When a driverless forklift backs under milk cages, the nearest cage comes to rest against two of these parts on the fork's upright heel plate. Heights count from the fork's top face. On a vertical line 80 mm either side of centre, the heel plate has M6 threads at 115 and 225 mm, and flush heads of M12 countersunk bolts, 27 mm across, at 65, 165 and 305 mm, which the cage must not rub. While the fork is down, the cage touches with a shelf edge 322 to 332 mm up, which is normally 22 mm from the plate. One part may take the vehicle's whole push of 0.8 kN. It is washed often and stands next to milk; 180 a year are required.

A plain bar, backed by the heel plate along its whole length, isn't bent by the push, so flat stock is enough. Stainless 304 has no paint for the cages to scrape off and stands the washing.

The section is 30 × 15 mm. Thirty covers the 27 mm bolt heads, and fifteen leaves the shelf edge 7 mm of room in its normal place.

The bar runs from 47 to 353 mm above the fork. That covers all three bolts and reaches 21 mm past the shelf edge that makes contact. It is sawn to 306 mm, and its sides stay as rolled.

Two M6 screws hold it. Their heads are countersunk, so that nothing stands out towards the cage.

CAD program (CadQuery, mm):

```python
"""Buffer bar. The fork's top face is at z = 305, and the cage is on the +y side."""

import cadquery as cq

CLEAR = {3: 3.4, 4: 4.5, 5: 5.5, 6: 6.6, 8: 9, 10: 11, 12: 13.5, 16: 17.5}  # ISO 273 clearance holes
BAR = (30, 15)
BAR_Z = (352, 658)
BAR_SCREW_Z = (420, 530)


def span(pair):
    return pair[1] - pair[0]


result = (
    cq.Workplane("XY")
    .workplane(offset=BAR_Z[0])
    .rect(*BAR)
    .extrude(span(BAR_Z))
    .copyWorkplane(cq.Workplane("ZX", origin=(0, BAR[1] / 2, 0)))
    .pushPoints([(z, 0) for z in BAR_SCREW_Z])
    .cskHole(CLEAR[6], 2 * 6.8, 90)
)
```
